A drive's gearbox and servo need a watertight housing that is also the pin of a hinge. Measure from its front face.

- Front: a flange with an 89.9 mm spigot, 16 mm long, which carries an O-ring 91 mm across, and screw holes for M8 at ±41 mm across and ±46 mm up.
- Inside: gearbox and servo, at most 82 mm across, end at 236 mm. Behind the gearbox, cables coil round the motor.
- Outside: a 14 mm plate with a 100.2 mm hole, bevelled 1.5 mm at its front, is bolted on from 14 mm. Two acetal bushes for a 100 mm journal run between 28 and 120 mm. A thrust ring ends at 130 mm and is held there by a circlip for a 100 mm shaft.
- Rear: a cap closes the housing at 258 mm, with an O-ring 96 mm across and four radial M4 screws on the diagonals, 5 mm from the end.

The hinge rolls 10° each way and bends the housing with up to 780 N m at its front. Salt spray. 120 a year.

As a hinge pin the piece needs a hard, round outside. As a housing it needs a large bore. A tube turned from 6061 hollow bar gives both, and hard anodising gives the bushes a surface to run on.

The outside is 100 mm. The bore is 90 mm for the first 140 mm, which leaves a 5 mm wall under the bushes and 3.25 mm under the circlip groove. In the 5 mm wall, 780 N m / 33,800 mm³ is 23 MPa. Behind that the bore widens to 94 mm, which saves weight and gives the cables room.

The front flange is 14 mm thick and milled 112 mm square. Its upper or lower pair of M8 screws holds the moment with 780 N m / 92 mm / 2 = 4.2 kN each. A small bevel strengthens the corner between flange and tube.

At the rear, the first 8 mm are bored 96.5 mm, wider than the O-ring. It passes the screw holes untouched, and only then enters its 95 mm seat.

The part in build123d (millimetres):

```python
"""Motor barrel. Z runs back from its front face. TUBE_Y, CASE_BACK, JOURNAL_END and BARREL_END count from the wheel axle, 126 mm in front of that face."""

from math import cos, radians, sin
from build123d import *

TUBE_Y = 200
LEAD = 0.5                          # lead-in chamfer of seats and spigots
CLEAR = {3: 3.4, 4: 4.5, 5: 5.5, 6: 6.6, 8: 9, 10: 11, 12: 13.5}
CASE_BACK = 118
FLANGE_HALF = 56
FLANGE_R = 71
FLANGE_T = 8
FLANGE_BOLT = (41, 46)
BARREL_D, BARREL_BORE, BARREL_END, BARREL_SCREW = 100, 94, 384, 5
BARREL_FLANGE, JOURNAL_BORE, JOURNAL_END = 14, 90, 266      # the barrel is the roll hinge's pin, and has a thicker wall under the bushes and the circlip
BARREL_SEAT = 95
BARREL_SEAT_DEPTH = 18.5
BARREL_MOUTH = 96.5
BARREL_MOUTH_DEPTH = 8
KNUCKLE_END = 44
BUSH_FLANGE = (112, 1.8)
END_FLOAT = 0.2
THRUST_GAP = KNUCKLE_END + BUSH_FLANGE[1] + END_FLOAT
THRUST_T = 10
CIRCLIP = (96.5, 3, 3.15)
PX = (1, 0, 0)
PY = (0, 1, 0)
NZ = (0, 0, -1)
ON_FLOOR, HANGING = (Align.CENTER, Align.CENTER, Align.MIN), (Align.CENTER, Align.CENTER, Align.MAX)


def facing(at, normal, x=None):
    """The place at a point whose z looks along the normal."""
    return Plane(origin=at, z_dir=normal, x_dir=x or (PY if abs(normal[0]) > 0.9 else PX if normal[0] == 0 else None)).location


def circle_of(pcd, count, start=0):
    return [(pcd / 2 * cos(radians(start + 360 * k / count)), pcd / 2 * sin(radians(start + 360 * k / count))) for k in range(count)]


def half_section(*corners):
    """The sketch of a turned piece from corners (radius, z) or (radius, z, chamfer)."""
    points = []
    for before, corner, after in zip(corners[-1:] + corners[:-1], corners, corners[1:] + corners[:1]):
        here = Vector(corner[:2])
        points += [here + (Vector(other[:2]) - here).normalized() * corner[2] for other in (before, after)] if len(corner) > 2 else [here]
    with BuildSketch(Plane.XZ) as sketch:
        Polygon(*points, align=None)
    return sketch.sketch


def holes(points, normal, d, depth, lead=0):
    """Flat-bottomed holes from points of a face that looks along the normal, with a lead-in chamfer."""
    with Locations(*[facing(point, normal) for point in points]):
        Cylinder(d / 2, depth, align=HANGING, mode=Mode.SUBTRACT)
        if lead:
            Cone(d / 2, d / 2 + lead, lead, align=HANGING, mode=Mode.SUBTRACT)


FLANGE_BOLTS = [(u * FLANGE_BOLT[0], v * FLANGE_BOLT[1]) for u in (-1, 1) for v in (-1, 1)]
BARREL_Y, CIRCLIP_Y = CASE_BACK + FLANGE_T, TUBE_Y + THRUST_GAP + THRUST_T
BARREL_LENGTH, BARREL_ROOT = BARREL_END - BARREL_Y, 1.5

r, clip, journal = BARREL_D / 2, CIRCLIP_Y - BARREL_Y, JOURNAL_END - BARREL_Y
mouth = [(r, 0, LEAD), (BARREL_MOUTH / 2, 0, LEAD), (BARREL_MOUTH / 2, BARREL_MOUTH_DEPTH), (BARREL_SEAT / 2, BARREL_MOUTH_DEPTH + 2), (BARREL_SEAT / 2, BARREL_SEAT_DEPTH),
         (BARREL_BORE / 2, BARREL_SEAT_DEPTH + 0.5)]
with BuildPart() as barrel:                             # hard anodised: the hinge's bushes run on it
    revolve(half_section((JOURNAL_BORE / 2, 0, 1), (FLANGE_R, 0), (FLANGE_R, BARREL_FLANGE), (r, BARREL_FLANGE, BARREL_ROOT), (r, clip), (CIRCLIP[0] / 2, clip), (CIRCLIP[0] / 2, clip + CIRCLIP[2]),
                         (r, clip + CIRCLIP[2]), *((q, BARREL_LENGTH - z, *rest) for q, z, *rest in mouth), (BARREL_BORE / 2, journal + 2), (JOURNAL_BORE / 2, journal)), Axis.Z)
    Box(2 * FLANGE_HALF, 2 * FLANGE_HALF, BARREL_LENGTH, align=ON_FLOOR, mode=Mode.INTERSECT)
    holes([(x, y, 0) for x, y in FLANGE_BOLTS], NZ, CLEAR[8], BARREL_FLANGE)
    for x, y in circle_of(2, 4, 45):
        holes([(x * r, y * r, BARREL_LENGTH - BARREL_SCREW)], (x, y, 0), CLEAR[4], 5)

result = barrel.part
```
